This is the supporting bowl of a 2.6 m dish antenna that folds against a satellite's side for launch.
- Radio surface: a separate honeycomb layer, bonded into the bowl and milled. It follows a paraboloid whose focus lies 4,054 mm from the bowl's bottom and 10.8° off its axis. The layer may be 4 to 12 mm thick.
- Behind: a honeycomb core and a back shell, 1,480 mm across, are bonded on. Two ribs lead the launch loads into them.
- Launch locks: two cups, 30 mm across, each with an M6 stud, sit on the rim at a radius of 1,285 mm, 30° either side of the top.
- Outside diameter 2,600 mm.
- Launch at 10 g, then sun and shade. Eight a year; no press tool.

An offset paraboloid isn't round about its own middle, so it can't be spun, and eight a year don't pay for a die. But the bonded layer can take up 4 to 12 mm. The bowl may therefore be a round one that stays close to the paraboloid, and spinning makes that from 5052-H32 sheet.

Its depth follows the paraboloid's flattest section, in the plane of the bowl's axis and the focus: 1,270² × cos 10.8° / (4 × 4,054) = 97.7 mm. Square to that plane the paraboloid is 1,270² / (4 × 4,054 × cos 10.8°) = 101.3 mm deep, and the layer takes up the 3.6 mm between them. The curve is drawn as 16 short cones, which are simple to turn on the mandrel. A flat 120 mm across lets the tailstock grip, and has an 8 mm hole in its centre.

The rim ends in a flat lip 30 mm wide, just enough to seat the lock cups, with two 6.6 mm holes for their studs. Core, shell and ribs give the stiffness, so the sheet needs only 1.5 mm.

The part in CadQuery (millimetres):

```python
"""Inner reflector. The bowl opens toward +Z from its flat at z = 0, and its top on the satellite lies toward +X."""

import math
import cadquery as cq

CLEAR = {3: 3.4, 4: 4.5, 5: 5.5, 6: 6.6, 8: 9, 10: 11}  # ISO 273 medium
INNER_D, INNER_SLANT, INNER_OFFSET = 2600, 4054, 10.8
DISH_T, DISH_FLAT, DISH_LIP, DISH_BANDS, DISH_VENT = 1.5, 60, 30, 16, 8


def polar(r, degrees):
    return r * math.cos(math.radians(degrees)), r * math.sin(math.radians(degrees))


def sag(d, focus):
    """How far a paraboloid rises from its flat middle to the diameter d."""
    return (d * d / 4 - DISH_FLAT**2) / (4 * focus)


def mandrel(d, focus):
    radii = [DISH_FLAT + (d / 2 - DISH_FLAT) * k / DISH_BANDS for k in range(DISH_BANDS + 1)]
    return [(DISH_VENT / 2, 0), *((r, sag(2 * r, focus)) for r in radii)]


def behind(profile, gap=DISH_T):
    """The line that runs at a gap outside a spun profile."""
    slopes = [math.atan2(b[1] - a[1], b[0] - a[0]) for a, b in zip(profile, profile[1:])]
    means = [(a + b) / 2 for a, b in zip(slopes[:1] + slopes, slopes + slopes[-1:])]
    return [(r + gap * math.sin(a), z - gap * math.cos(a)) for (r, z), a in zip(profile, means)]


def side_depth(d, slant, offset):
    """From a side dish's middle to its lip."""
    return round((d / 2 - DISH_LIP) ** 2 * math.cos(math.radians(offset)) / (4 * slant), 1)


def side_mandrel(d, depth):
    inside = d - 2 * DISH_LIP
    return [*mandrel(inside, sag(inside, 1) / depth), (d / 2, depth)]


def lock_points(d):
    """The launch locks on a side dish's lip, in the dish's frame."""
    return [polar((d - DISH_LIP) / 2, a) for a in (30, -30)]


depth = side_depth(INNER_D, INNER_SLANT, INNER_OFFSET)
profile = side_mandrel(INNER_D, depth)

result = (
    cq.Workplane("XZ")
    .polyline(profile + behind(profile)[::-1])
    .close()
    .revolve(360, (0, 0, 0), (0, 1, 0))
    .copyWorkplane(cq.Workplane("XY", origin=(0, 0, depth)))
    .pushPoints(lock_points(INNER_D))
    .hole(CLEAR[6], 5)
)
```
